This cover keeps rain, spray and rotor wash off a crop-spraying drone's electronics, stands in the sun all season and comes off for repairs; 2,000 are needed a year. Heights are from the arms' axis and radii from the body's centre: the body's rim is at 31.5 mm, with six faces 163 mm out and 68 wide at 0, 60, 120, 180, 240 and 300 degrees, nose and tail faces 172 out and 80 wide, and corners at radius 156 at 30, 150, 210 and 330 degrees. That is the body's outline at the axis; its wall leans in 0.6 degrees, so the rim is 0.3 mm smaller all round. A 3 x 3 mm sponge strip on the rim, 0.2 mm in from the outline at the axis, must be squeezed to 2 mm, six M3 inserts face up at radius 146 on the arms' directions at height 38, the tallest unit inside reaches 48, and a satellite antenna's disc beside the cover starts at 88.

Sun and rain point to ASA, moulded with a 2.2 mm wall. Every level is narrower than the one below, so the cover leaves the mould upward.

The land lies at 33.5 mm, which leaves the strip its 2 mm. Six screw wells end at 38 mm, on the posts round the inserts, so tightening a screw can't crush the strip further. Their floors are 2.5 mm thick, with 4.1 mm holes for M3 to take up moulding scatter. The holes are as wide as the inserts' 4 mm seats, so little but its knurl keeps an insert down: stop turning when the well is seated. Rain stands in the wells, so a nylon washer, 7 mm across, goes under each screw's head to close its hole.

Outside the strip a lip hangs down to 29 mm, 2.5 below the rim, with 0.7 mm of play to the body's faces, so water running off drips clear of the joint. The fillet behind the lip is only 0.5 mm, to stay clear of the strip.

The roof rises in facets to 80 mm. That leaves 30 mm over the tallest unit for plugs and leads and stays under the antenna's disc. Inside, a 1.5 mm fillet runs round the foot of the roof. Low creases, up to 3 mm wide, run over the outside.

CAD program (CadQuery, mm):

```python
"""Canopy."""

import math
import cadquery as cq

ARM_ANGLES = (0, 60, 120, 180, 240, 300)
DRAFT = 0.6  # mouldings
M3_LOOSE = 4.1
BODY_FLAT, BODY_FACE = 163, 34  # distance and half width of the faces that the arms leave
BODY_NOTCH = 156
BODY_END, BODY_END_HALF = 172, 40
BODY_RIM = 31.5
BULKHEADS = (96, 110, 128, 146)
CANOPY_SCREW_R = BULKHEADS[-1]
CANOPY_SEAT = 38
SEAL_T = 2
CANOPY_WALL, CANOPY_LAP, CANOPY_SKIRT = 2.2, 2.4, 44
CANOPY_LAND, CANOPY_EDGE, LIP_PLAY, LIP_ROUND = BODY_RIM + SEAL_T, 29, 0.45, 4  # its land presses the seal, and its lip hangs over the body's wall
CANOPY_LEVELS = ((50, 141, 152, 152), (57, 111, 136, 136), (68, 71, 112, 116), (77, 56, 76, 88), (80, 42, 46, 62))
CANOPY_ROUND = 10
CANOPY_FILLET, CANOPY_ROOT_FILLET, CANOPY_WELL_FILLET, REBATE_FILLET = 1.5, 1, 0.5, 0.5  # under the roof, round the screw wells and over the lip, in the wells, and behind the lip
CREASES, CREASE_W, CREASE_H = (((30, -138), (62, -44)), ((62, -38), (48, 128)), ((66, -46), (112, -62)), ((64, 40), (116, 54))), 3, 0.8  # on each side, beside the spine and out over the wings
UP = cq.Vector(0, 0, 1)


def sin(angle):
    return math.sin(math.radians(angle))


def cos(angle):
    return math.cos(math.radians(angle))


def lean(depth, angle=DRAFT):
    """How far a face at that angle runs off over that depth."""
    return abs(depth) * math.tan(math.radians(angle))


def polar(r, angle):
    return r * cos(angle), r * sin(angle)


def turned(x, y, angle):
    return x * cos(angle) - y * sin(angle), x * sin(angle) + y * cos(angle)


def inset(points, step):
    """An anticlockwise outline with each side moved inward."""
    moved = []
    for a, b, c in zip(points[-1:] + points[:-1], points, points[1:] + points[:1]):
        before, after = (UP.cross(cq.Vector(*q) - cq.Vector(*p)).normalized() for p, q in ((a, b), (b, c)))
        moved.append((cq.Vector(*b) + (before + after) * (step / (1 + before.dot(after)))).toTuple()[:2])
    return moved


def outline(points, z, radius):
    """A face through points at height z, with its corners rounded."""
    face = cq.Face.makeFromWires(cq.Wire.makePolygon([cq.Vector(x, y, z) for x, y in points], close=True))
    return face.fillet2D(radius, face.Vertices())


def level(edge, z):
    """Whether an edge lies at that height."""
    return all(abs(edge.positionAt(t).z - z) < 0.01 for t in (0, 0.5))


def body_plan():
    """Six arm faces, a blunt nose and tail, and four shallow corners between the arms."""
    points = []
    for angle in ARM_ANGLES:
        points += [turned(BODY_FLAT, y, angle) for y in (-BODY_FACE, BODY_FACE)]
        between = angle + 30
        if between % 180 == 90:
            points += [turned(BODY_END, y, between) for y in (-BODY_END_HALF, BODY_END_HALF)]
        else:
            points.append(polar(BODY_NOTCH, between))
    return points


def rib(a, b, z0, height, thick):
    """A drafted rib from a to b, rising from z0."""
    run = cq.Vector(*b) - cq.Vector(*a)
    plane = cq.Plane(origin=(*a, z0), xDir=run, normal=UP)
    return cq.Workplane(plane).rect(run.Length, thick, centered=(False, True)).extrude(height, taper=DRAFT)


CANOPY_SCREWS = [polar(CANOPY_SCREW_R, angle) for angle in ARM_ANGLES]


def at_screws(shape):
    """The shape at each screw, standing on the seat."""
    return (
        cq.Workplane("XY", origin=(0, 0, CANOPY_SEAT))
        .pushPoints(CANOPY_SCREWS)
        .eachpoint(lambda place: shape.moved(place), True)
    )


def well_rim(edge):
    """Whether an edge belongs to the rim of a screw well, under the roof."""
    c = edge.Center()
    near = any(math.dist((c.x, c.y), p) < 7 for p in CANOPY_SCREWS)
    return near and c.z > CANOPY_SEAT + 0.01 and edge.geomType() != "LINE"


def canopy_form(under=0.0):
    """The canopy's outside, or the face that lies so far under it: a skirt, wings over the arms, shoulders and a raised spine."""
    plan = body_plan()
    lip = [(CANOPY_LAND - 1, under + 0.3)] if under else [(CANOPY_EDGE, -CANOPY_LAP), (CANOPY_LAND + 1.2, 0.1 - CANOPY_LAP), (CANOPY_LAND + 3, 0.4)]
    levels = [(z, inset(plan, step)) for z, step in (*lip, (CANOPY_SKIRT - under, under + 0.6))]
    for k, (z, half, front, rear) in enumerate(CANOPY_LEVELS):
        points = []
        for x, y in plan:
            angle = math.degrees(math.atan2(y, x))
            full = 2 / (2 + 0.25 * k)
            points.append((math.copysign(abs(cos(angle)) ** full, x) * (half - under / 3), math.copysign(abs(sin(angle)) ** full, y) * ((front if y < 0 else rear) - under / 3)))
        levels.append((z - under, points))
    wires = [outline(points, z, CANOPY_ROUND if z >= CANOPY_SKIRT - under else LIP_ROUND).outerWire() for z, points in levels]
    return cq.Solid.makeLoft(wires, True)


def canopy_room():
    wells = at_screws(cq.Solid.makeCone(11.4 / 2, 11.4 / 2 + lean(20, 3), 20))  # the screw wells
    plan = outline(inset(body_plan(), -LIP_PLAY), CANOPY_EDGE - 1, LIP_ROUND)
    rebate = (  # the rebate for the body's wall and the seal
        cq.Workplane(obj=cq.Solid.extrudeLinear(plan, UP * (CANOPY_LAND - CANOPY_EDGE + 1), 1.5))
        .faces(">Z")
        .edges()
        .fillet(REBATE_FILLET)
    )
    return (
        cq.Workplane(obj=canopy_form(CANOPY_WALL))
        .clean()
        .edges()
        .filter(lambda edge: level(edge, CANOPY_SKIRT - CANOPY_WALL))
        .fillet(CANOPY_FILLET)
        .cut(wells)
        .edges()
        .filter(well_rim)
        .fillet(CANOPY_ROOT_FILLET)
        .union(rebate)
    )


def canopy_wells():
    well = (
        cq.Workplane(obj=cq.Solid.makeCone(8.2 / 2, 8.2 / 2 + lean(18, 3), 18))
        .faces("<Z")
        .edges()
        .fillet(CANOPY_WELL_FILLET)
        .translate((0, 0, 2.5))
        .union(cq.Workplane("XY").circle(M3_LOOSE / 2).extrude(4))
    )
    return at_screws(well.val())


def canopy_creases():
    skin, lines = canopy_form(-CREASE_H), [[(s * x, y) for x, y in line] for line in CREASES for s in (-1, 1)]
    creases = cq.Workplane("XY")
    for a, b in lines:
        creases.add(rib(a, b, CANOPY_SKIRT + 2, CANOPY_SKIRT, CREASE_W).intersect(cq.Workplane(obj=skin)))
    return creases


canopy = (
    cq.Workplane(obj=canopy_form())
    .clean()
    .edges()
    .filter(lambda edge: level(edge, CANOPY_LAND + 3))
    .fillet(CANOPY_ROOT_FILLET)
    .union(canopy_creases())
    .cut(canopy_room())
    .cut(canopy_wells())
)

result = canopy
```
